The body of a camera head pans on a reducer below it and holds a tilting cradle with 70 kg. Datum: pan axis and underside.

- Pan reducer, from below: body 115 mm, flange 147 mm seated 25 mm up, twelve M5 on a 66 mm radius.
- Tilt axis: 184 mm up, between side faces at ±96 mm. An equal reducer sits on the left face; on the right a bearing cap, pilot 114 mm, six M5 on the same radius.
- Cradle: 164 mm wide. Its platform's underside lies 73 mm above the tilt axis and tilts 36° each way; keep 25 mm free.
- Balance pins: 14 mm, 102 mm up, one in each side, 3,100 N each, acting 22 mm in from the side face.
- Motors on M4 posts, 80 × 38 mm apart: pan, 88 mm forward; tilt, on the left face, 67 mm up, 10 mm forward.
- M12 × 1 sensor 84 mm behind the axis.
- Covers, boards and cable arm take their holes from this part.
- 40 a year.

Two reducers, a bearing and the balance pins must stand true to each other, which calls for one stiff piece. From solid it would be a 38 kg block, mostly turned to chips. A sand casting in A356 comes near the shape and needs machining mainly from both sides and from below.

The body is a tub with a floor and four walls. The side walls are 13 mm thick at the floor and thin to about 10 mm at the tilt axis, since the inside opens by 1.2° so that the pattern draws. Their outer faces carry 3 mm of stock and are milled flat for reducer and bearing cap.

At the balance pins, pads thicken the walls to 14.6 mm. The pins then bear with 3,100 / (14 × 14.6) = 15 N/mm² on average. But the load acts 14.7 mm inward of the middle of this seat and tips the pin: 6 × 3,100 × 14.7 / (14 × 14.6²) adds 92 N/mm² at the inner edge, 107 N/mm² in all. As cast, A356 yields at some 80 N/mm²; heat treated to T6, at about 165 N/mm². The casting must therefore be ordered in T6.

The end walls stop 140 mm up. At full tilt the platform's end still passes them with 29 mm to spare. The side walls rise on to a round top of 80 mm radius about the tilt axis.

The part in build123d (millimetres):

```python
"""Head body. The origin lies on the pan axis, 594 mm below the underside; z points up and y forward."""

import math
from build123d import *

X, Y, Z = Vector(1, 0, 0), Vector(0, 1, 0), Vector(0, 0, 1)
O = Vector(0, 0, 0)
CUT, KEEP = Mode.SUBTRACT, Mode.INTERSECT
BOTH = (-1, 1)
PITCH = {3: 0.5, 4: 0.7, 5: 0.8, 6: 1, 8: 1.25, 10: 1.5, 12: 1.75}
BOARD_HOLE = (35, 45)
BOARD_RISE = 8
MOUNT_Z = 578
TILT_Z = MOUNT_Z + 200
BODY_Z, BODY_HALF, BODY_END, BODY_EAVE, BODY_R = 594, 96, 138.5, 750, 80
BODY_FLOOR, BODY_ROOM, END_TOP, DRAFT = (617, 628), (83, 126), 734, 1.2
WAVE_D = 115
WAVE_FLANGE_D = 147
WAVE_SCREW_R = 66
WAVE_OUT = 25
PAN_SPAN = 88.1
TILT_SPAN = 117.6
TILT_LEAN = 5
MOTOR_POST = (40, 19)
TILT_POST = 70
CAN_Y, CAN_Z = TILT_SPAN * math.sin(math.radians(TILT_LEAN)), TILT_Z - TILT_SPAN * math.cos(math.radians(TILT_LEAN))
CASING_SCREWS, DOME_SCREWS, LID_SCREWS = [(-76, 609), (122, 609), (114, 748), (-78, 700)], [(-87, TILT_Z), (87, TILT_Z)], [(-118, 606), (118, 606), (-112, 755), (112, 755)]
LEFT_WAY, RIGHT_WAYS, HEAD_BOARDS = (-58, 662), [(-95, 718), (95, 718)], [(-56, 646), (56, 646)]
PAN_READER_Y = -84
ARM_SCREWS = [(-118, 606), (-118, 640)]
PIN_D = 14
WAY_D = 22
GUIDE_DROP = 82
ROCKER_HALF = 80


def sin(angle):
    return math.sin(math.radians(angle))


def cos(angle):
    return math.cos(math.radians(angle))


def tan(angle):
    return math.tan(math.radians(angle))


def polar(r, angle, z=0, aside=0):
    """The point r out at that bearing, moved aside along the tangent."""
    return Vector(r * cos(angle) - aside * sin(angle), r * sin(angle) + aside * cos(angle), z)


def circle_of(r, count, z=0, start=0):
    return [polar(r, start + 360 * k / count, z) for k in range(count)]


def four(x, y, z=0, about=O):
    return [Vector(a * x, b * y, z) + about for a in BOTH for b in BOTH]


def trapezoid(halves, ends):
    return [(-halves[0], ends[0]), (halves[0], ends[0]), (halves[1], ends[1]), (-halves[1], ends[1])]


def on(at, along=Z, x=None):
    """The place whose z axis points that way."""
    return Plane(origin=at, x_dir=x, z_dir=along).location


def point(place, *p):
    return (place * Pos(*p)).position


def way(place, v):
    return point(place, v) - place.position


def span(size):
    return size if isinstance(size, tuple) else (-size, size)


def outline(plane, points, r=0):
    with BuildSketch(plane) as sketch:
        Polygon(*points, align=None)
        if r:
            fillet(sketch.vertices(), r)
    return sketch.sketch


def prism(plane, points, amount, r=0, mode=Mode.ADD):
    extrude(outline(plane, points, r), amount=amount, dir=plane.z_dir, mode=mode)


def block(x, y, z, r=0, mode=Mode.ADD):
    """A block between limits; one number is a half size."""
    (x0, x1), (y0, y1), (z0, z1) = span(x), span(y), span(z)
    prism(Plane.XY.offset(z0), [(x0, y0), (x1, y0), (x1, y1), (x0, y1)], z1 - z0, r, mode)


def rod(d, length, at=O, along=Z, mode=Mode.ADD):
    with Locations(*[on(p, along) for p in (at if isinstance(at, list) else [at])]):
        Cylinder(d / 2, length, align=(Align.CENTER, Align.CENTER, Align.MIN), mode=mode)


def bore(points, along, profile):
    tool = Solid.revolve(outline(Plane.XZ, profile).face(), 360, Axis.Z)
    add([on(p, along) * tool for p in points], mode=CUT)


def drill(points, along, d, depth):
    rod(d, depth, list(points), along, CUT)


def tap(points, along, m, depth, blind=True):
    """Threaded holes; a blind one is drilled three pitches deeper."""
    core, deep = (m - PITCH.get(m, 1)) / 2, depth + 3 * PITCH.get(m, 1)
    bore(points, along, [(0, 0), (m / 2, 0), (m / 2, depth)] + ([(core, depth), (core, deep), (0, deep + core * tan(31))] if blind else [(0, depth)]))


PAN_SEAT = BODY_Z + WAVE_OUT
TILT_MOTOR = on((-BODY_HALF - TILT_POST, CAN_Y, CAN_Z), -X, Y)
HEAD_BOARD_PLACES = [on((BODY_HALF + BOARD_RISE, y, z), X, Z) for y, z in HEAD_BOARDS]
END_WALL = Pos(0, BODY_END, BODY_Z) * Rot(DRAFT, 0, 0)
SHROUD_SCREWS = [point(END_WALL, s * 60, 0, END_TOP - BODY_Z - 12) for s in BOTH]
ENDS = (Rot(0, 0, 0), Rot(0, 0, 180))


def gable(x, inset=0):
    """The outline of the body's side walls: drafted ends, and slopes that run into a round top."""
    low, eave, r = BODY_END - inset, BODY_END - (BODY_EAVE - BODY_Z) * tan(DRAFT) - inset, BODY_R - inset
    corner = Vector(eave, BODY_EAVE - TILT_Z - 0.4 * inset)
    touch = polar(r, math.degrees(math.atan2(corner.Y, corner.X) + math.acos(r / corner.length)))
    right = [(touch.X, TILT_Z + touch.Y), (eave, TILT_Z + corner.Y), (low, BODY_Z + inset)]
    with BuildSketch(Plane.YZ.offset(x)) as wall:
        with BuildLine():
            Polyline(*right, *[(-y, z) for y, z in right[::-1]])
            ThreePointArc(right[0], (0, TILT_Z + r), (-touch.X, right[0][1]))
        make_face()
    return wall.sketch


def body_casting(cored=True, stock=3):
    """The head's body as cast, with stock on its side faces; a core forms these, and the room under its floor."""
    top = TILT_Z + BODY_R + 1
    with BuildPart() as body:
        extrude(gable(0), amount=BODY_HALF + (stock if cored else 40), both=True)
        prism(Plane.XZ.offset(-150), trapezoid((BODY_HALF + 36, BODY_HALF + 26), (BODY_Z, top)), 300, mode=KEEP)
        for z, reach in ((BODY_FLOOR[1], top - BODY_FLOOR[1]), (BODY_FLOOR[0], BODY_Z - BODY_FLOOR[0] - 1))[:1 + cored]:
            with BuildPart(mode=CUT) as room:
                with BuildSketch(Plane.XY.offset(z)):
                    Rectangle(2 * BODY_ROOM[0], 2 * BODY_ROOM[1])
                extrude(amount=reach, taper=-DRAFT)
                fillet(room.edges().filter_by(lambda edge: abs(edge.center().Z - z - reach) > 1), 4)
        gate = [BODY_ROOM[0] + (z - BODY_FLOOR[1]) * tan(DRAFT) for z in (END_TOP, top)]
        prism(Plane.XZ.offset(-150), trapezoid(gate, (END_TOP, top)), 300, mode=CUT)  # the end walls stop short, clear of the tilting platform
        for s in BOTH:  # pads for the balance pins
            pad = lambda z: [(s * (x + (z - BODY_FLOOR[1]) * tan(DRAFT)), y) for y, x in trapezoid((13, 31), (ROCKER_HALF, ROCKER_HALF + 10))]
            loft([outline(Plane.XY.offset(z), pad(z)) for z in (BODY_FLOOR[1] - 1, TILT_Z - GUIDE_DROP + 12)], ruled=True)
    return body.part


wall, ring = 16, circle_of(WAVE_SCREW_R, 12, 0, 15)
with BuildPart() as body:
    add(body_casting())
    block(BODY_HALF, 150, (BODY_Z, 900), mode=KEEP)
    drill([Z * BODY_Z], Z, WAVE_FLANGE_D + 3, PAN_SEAT - BODY_Z)
    drill([Z * BODY_Z], Z, WAVE_D, 40)
    tap([p + Z * PAN_SEAT for p in ring], Z, 5, 12, blind=False)
    tap(four(*MOTOR_POST, BODY_FLOOR[0], Y * PAN_SPAN), Z, 4, 12, blind=False)
    tap([(0, PAN_READER_Y, BODY_FLOOR[0])], Z, 12, 12, blind=False)
    for s, covers, ways in ((-1, CASING_SCREWS + DOME_SCREWS, [LEFT_WAY]), (1, LID_SCREWS, RIGHT_WAYS)):
        face = lambda points: [(s * BODY_HALF, y, z) for y, z in points]
        drill(face([(0, TILT_Z)]), X * -s, WAVE_D, wall)
        drill(face([(0, TILT_Z - GUIDE_DROP)]), X * -s, PIN_D, wall)
        drill(face(ways), X * -s, WAY_D, wall)
        tap(face([(p.X, TILT_Z + p.Y) for p in (ring if s < 0 else ring[::2])]), X * -s, 5, wall, blind=False)
        tap(face(covers), X * -s, 4, wall, blind=False)
    tap([(-BODY_HALF, y, z) for y, z in ARM_SCREWS], X, 6, wall, blind=False)
    tap([point(TILT_MOTOR, p) for p in four(*MOTOR_POST, -TILT_POST)], X, 4, wall, blind=False)
    tap([point(place, p) for place in HEAD_BOARD_PLACES for p in four(*BOARD_HOLE, -BOARD_RISE)], -X, 3, 7)
    for end in ENDS:
        tap([point(end, p) for p in SHROUD_SCREWS], way(end * END_WALL, -Y), 4, 12, blind=False)

result = body.part
```
